An ankle is bolted onto a prosthetic foot through this part, which passes the load to a moulded plastic lever. Datum: the lowest tooth crest, at the middle bolt setting.

- Ankle face: convex, radius 100 mm through the crests, with straight 90° crosswise teeth, pitch 2.3 mm, 1 mm deep. It covers 42 x 27 mm at every setting, and moves three teeth each way.
- An M10 bolt pulls with 30 kN. Its 25 mm saddle washer bears on radius 121 mm about the same axis.
- The plastic is injected round the part afterwards. The mould must seal round the toothed area and over the washer's way, 43 x 26 mm. The plastic can't take the bolt's clamping pressure. It also lines the bolt's way under the toothed head, 28 x 11 mm inside and 1.2 mm thick.
- Load from the foot: 1,500 N upward, 112 mm ahead of the datum, which makes 168 N m, heel to toe.
- Room in the lever: 34 mm wide, 24 mm down. Its solid plastic ends 47 mm ahead and 38 mm behind.
- At most 75 g. Sweat, rain and repeated refitting.
- Yearly need: 3,000.

Since the plastic can't take the clamp, teeth and washer face belong on one piece of metal, 21 mm apart. Forged 7075-T6 gives about 64 g; steel in this shape would weigh about 180 g.

The toothed head is 42 x 26.5 mm. Below it a 79 x 30 mm beam runs out into a tongue and a tail, which meet the foot's load in the plastic about 39 mm ahead and 31 mm behind, 70 mm apart. The tail takes 1.5 kN x (112 - 39) / 70, or 1.6 kN, and the tongue 3.1 kN. A 2.3 mm radius eases the corner under the head.

The slot is 25 x 10.5 mm and lets the bolt move 7.5 mm each way; three teeth need 6.9 mm at the crests and, as the bolt tilts, 7.3 mm at the slot's lower edge. Below that edge it widens to 30.4 x 13.4 mm for the plastic lining. The middle eleven of nineteen teeth are cut 0.2 mm deeper, so the ankle stands on four at each end and rocks less.

The head's flank and the 45 mm long washer face are milled, because the mould seals on them. A 5 mm cross hole lets the plastic run through and key itself. Clear anodising protects against sweat.

The part in FreeCAD (millimetres):

```python
"""Serrated plate, moulded into the plastic lever, which is called the keel here.

x runs from toe to heel, and z up. The lowest tooth crest, the brief's datum, lies at x = 0, z = 58.8.
"""

import math
import FreeCAD as App
import Part
from FreeCAD import Vector

PLATE_L, PLATE_W, PLATE_R, PLATE_Z = 42, 26.5, 12, 53.5
SLOT_L, SLOT_W = 25, 10.5  # passes an ISO 4762 M10 bolt, over three teeth each way
SEAT_Z, SEAT_R = 59, 100  # the hollow cylinder through the crests
AXIS_Z = SEAT_Z + SEAT_R
TOOTH_PITCH, TOOTH_DEPTH, TOOTH_LAND, TOOTH_ROOT_R, TEETH = 2.3, 1, 0.3, 0.2, 19
RELIEVED_TEETH, RELIEF = 11, 0.2
BEAM_W = 30
BEAM_PLAN = [(35, 6.5, 5), (12.5, BEAM_W / 2, 20), (-14, BEAM_W / 2, 20), (-28, 9.5, 20), (-44, 7.5, 4.5)]  # x, half width, corner radius
BEAM_TOP, BEAM_TOP_R = [(35, PLATE_Z), (-26, PLATE_Z), (-44, 47.2)], 15
BEAM_UNDER, BEAM_UNDER_R = [(35, 41.7), (27.5, 41.4), (17, 37), (-17, 37), (-27.5, 41), (-44, 40)], (20, 15, 15, 20)
BEAM_EDGES, HEAD_ROOT_R = (3, 2), 2.5  # radii of its upper and lower edges, and under the head
FORGE_Z, FORGE_DRAFT = 44, 3  # where the dies part
HEAD_PLAN = [(PLATE_L / 2, PLATE_W / 2, PLATE_R), (-PLATE_L / 2, PLATE_W / 2, PLATE_R)]
HEAD_FOOT, HEAD_Z = 47, 56.5  # the head as forged
FLANK_STOCK, FLANK_Z, FLANK_R = 1, 54, 2.3  # its flank is milled down to there, and runs out in a radius inside the keel
WASHER_D, WASHER_R = 25, 121  # the ankle's saddle washer, and its seat about the teeth's axis, square to the bolt at every setting
LINING_L = 28
LINING_W = 11
LINING_T = 1.2
WELL_L, WELL_W, WELL_R = LINING_L + 2 * LINING_T, LINING_W + 2 * LINING_T, 0.76  # the lining's room
KEY_Z, KEY_D, KEY_SINK = 47, 5, 8
PASSAGE_L = WASHER_D + 18
WASHER_SEAT_L, WASHER_SEAT_END_R = PASSAGE_L + 2, 9.5  # the plate's milled seat roofs all of the washer's way, and runs out in a radius inside the keel


def face_of(curves):
    """The flat face inside a closed chain of curves."""
    return Part.Face(Part.Wire([curve.toShape() for curve in curves]))


def round_corner(before, corner, after, radius, grown=0):
    """Start, middle and end of the arc that rounds a corner, its radius then grown about its centre."""
    back, on = (before - corner).normalize(), (after - corner).normalize()
    half = back.getAngle(on) / 2
    middle = (back + on).normalize()
    reach = radius / math.tan(half)
    centre = corner + middle * (radius / math.sin(half))
    arc = (corner + back * reach, centre - middle * radius, corner + on * reach)
    return [centre + (point - centre) * (1 + grown / radius) for point in arc]


def plan(corners, z, grown=0):
    """An outline at a height from its half: x, half width and corner radius."""
    both = [*corners, *((x, -y, r) for x, y, r in corners[::-1])]
    points = [Vector(x, y, z) for x, y, _ in both]
    arcs = []
    for i, corner in enumerate(points):
        before, after = points[i - 1], points[(i + 1) % len(points)]
        outward = math.copysign(1, (corner - before).cross(after - corner).z)
        arcs.append(round_corner(before, corner, after, both[i][2], grown * outward))
    curves = []
    for arc, following in zip(arcs, arcs[1:] + arcs[:1]):
        curves += [Part.Arc(*arc), Part.LineSegment(arc[2], following[0])]
    return Part.Wire([curve.toShape() for curve in curves])


def drafted(corners, foot, height, grown=0):
    """A block that rises or hangs from its foot, with the dies' draft."""
    drawn_in = abs(height) * math.tan(math.radians(FORGE_DRAFT))
    return Part.makeLoft([plan(corners, foot, grown), plan(corners, foot + height, grown - drawn_in)], True, True)


def across(points, radii):
    """A prism across the plate, from a closed profile of x and z and the radii of its corners after the first."""
    points = [Vector(x, -PLATE_W, z) for x, z in points]
    curves, start = [], points[0]
    for before, corner, after, radius in zip(points, points[1:], points[2:], radii):
        if radius:
            arc = round_corner(before, corner, after, radius)
            curves += [Part.LineSegment(start, arc[0]), Part.Arc(*arc)]
            start = arc[2]
        else:
            curves.append(Part.LineSegment(start, corner))
            start = corner
    curves.append(Part.LineSegment(start, points[-1]))
    return face_of(curves).extrude(Vector(0, 2 * PLATE_W, 0))


def height_on(line, x):
    """z at x on a chain of straight lines that runs from heel to toe."""
    (x0, z0), (x1, z1) = next(pair for pair in zip(line, line[1:]) if pair[1][0] <= x or pair[1] == line[-1])
    return z0 + (z1 - z0) * (x - x0) / (x1 - x0)


def below(line, radii):
    """All that lies under a chain of lines with round corners."""
    back, front = line[0][0] + 25, line[-1][0] - 10
    points = [(x, height_on(line, x)) for x in (back, *(x for x, _ in line[1:-1]), front)]
    return across([*points, (front, -20), (back, -20), points[0]], [*radii, 0, 0, 0])


def over_teeth(top):
    """All that lies over the seat's teeth, up to a height."""
    corners = []
    for k in range(-(TEETH // 2) - 1, TEETH // 2 + 2):
        crest, root = (SEAT_R + RELIEF * (abs(place) < RELIEVED_TEETH / 2) for place in (k, k + 0.5))
        for run, radius in ((-TOOTH_LAND / 2, crest), (TOOTH_LAND / 2, crest), (TOOTH_PITCH / 2, root + TOOTH_DEPTH)):
            angle = (k * TOOTH_PITCH + run) / SEAT_R
            corners.append((radius * math.sin(angle), AXIS_Z - radius * math.cos(angle)))
    points = [*corners[:-1], (corners[-2][0], top), (corners[0][0], top), corners[0]]
    return across(points, [0, TOOTH_ROOT_R, 0] * (TEETH + 1) + [0, 0, 0])


def slot(length, width, height):
    """A block with round ends, up from z = 0."""
    x, y = (length - width) / 2, width / 2
    return face_of([
        Part.LineSegment(Vector(-x, -y, 0), Vector(x, -y, 0)),
        Part.Arc(Vector(x, -y, 0), Vector(length / 2, 0, 0), Vector(x, y, 0)),
        Part.LineSegment(Vector(x, y, 0), Vector(-x, y, 0)),
        Part.Arc(Vector(-x, y, 0), Vector(-length / 2, 0, 0), Vector(-x, -y, 0)),
    ]).extrude(Vector(0, 0, height))


def plate_forging():
    """The plate before anything is cut from it."""
    forging = drafted(BEAM_PLAN, FORGE_Z, 12).fuse(drafted(BEAM_PLAN, FORGE_Z, -12))
    forging = forging.common(below(BEAM_TOP, [BEAM_TOP_R])).cut(below(BEAM_UNDER, BEAM_UNDER_R))
    for side, radius in zip((1, -1), BEAM_EDGES):
        # the outline, without the edges that run across the beam between its ends
        outline = [
            e for e in forging.Edges
            if all((v.Z - FORGE_Z) * side > 1 for v in e.Vertexes)
            and (abs(e.CenterOfMass.y) > 1 or abs(e.CenterOfMass.x) > 34)
        ]
        forging = forging.makeFillet(radius, outline)
    # the head, with stock round its flank where it leaves the keel
    stock = FLANK_STOCK + (HEAD_Z - HEAD_FOOT) * math.tan(math.radians(FORGE_DRAFT))
    head = drafted(HEAD_PLAN, HEAD_FOOT, 20, stock)
    forging = forging.fuse(head)
    root = []
    for e in forging.Edges:
        middle = e.valueAt((e.FirstParameter + e.LastParameter) / 2)
        if middle.z < PLATE_Z + 0.01 and head.distToShape(Part.Vertex(middle))[0] < 0.001:
            root.append(e)
    return forging.makeFillet(HEAD_ROOT_R, root)


def round_head():
    """What is milled away round the plate's head."""
    ring = Part.makeBox(2 * PLATE_L, 2 * PLATE_W, PLATE_W, Vector(-PLATE_L, -PLATE_W, FLANK_Z))
    ring = ring.cut(Part.Face(plan(HEAD_PLAN, FLANK_Z)).extrude(Vector(0, 0, PLATE_W)))
    inner = [e for e in ring.Edges if abs(e.CenterOfMass.z - FLANK_Z) < 0.001 and e.Length < PLATE_L]
    return ring.makeFillet(FLANK_R, inner)


def washer_seat():
    """What is milled away under the plate for the washer."""
    half = math.asin(WASHER_SEAT_L / 2 / WASHER_R)
    out, on = Vector(math.sin(half), 0, -math.cos(half)), Vector(math.cos(half), 0, math.sin(half))
    centre = Vector(0, -PLATE_W, AXIS_Z) + out * (WASHER_R + WASHER_SEAT_END_R)
    run_out = [centre + way * WASHER_SEAT_END_R for way in (out * -1, (on - out).normalize(), on)]
    other = [Vector(-p.x, p.y, p.z) for p in run_out[::-1]]
    return face_of([
        Part.Arc(other[2], Vector(0, -PLATE_W, AXIS_Z - WASHER_R), run_out[0]),
        Part.Arc(*run_out),
        Part.LineSegment(run_out[2], other[0]),
        Part.Arc(*other),
    ]).extrude(Vector(0, 2 * PLATE_W, 0))


def make_serrated_plate():
    # the head's flank is cut true to the slot: the keel's mould shuts off on it
    plate = plate_forging().cut(round_head())
    # teeth across a hollow seat: the ankle tilts as it is moved along them, which sets the heel height
    plate = plate.cut(over_teeth(AXIS_Z))
    # the washer's seat: the keel's mould shuts off on it too
    plate = plate.cut(washer_seat())
    well = slot(WELL_L, WELL_W, PLATE_Z)
    well = well.makeFillet(WELL_R, [e for e in well.Edges if e.CenterOfMass.z > PLATE_Z - 0.001])
    plate = plate.cut(well)
    plate = plate.cut(slot(SLOT_L, SLOT_W, AXIS_Z))
    for side in (1, -1):
        mouth, inward = Vector(0, side * BEAM_W / 2, KEY_Z), Vector(0, -side, 0)
        key = Part.makeCylinder(KEY_D / 2, BEAM_W / 2, mouth, inward)
        sink = Part.makeCone(KEY_SINK / 2, 0, KEY_SINK / 2, mouth, inward)
        plate = plate.cut(key.fuse(sink))
    return plate


result = make_serrated_plate()
Part.show(result)
```
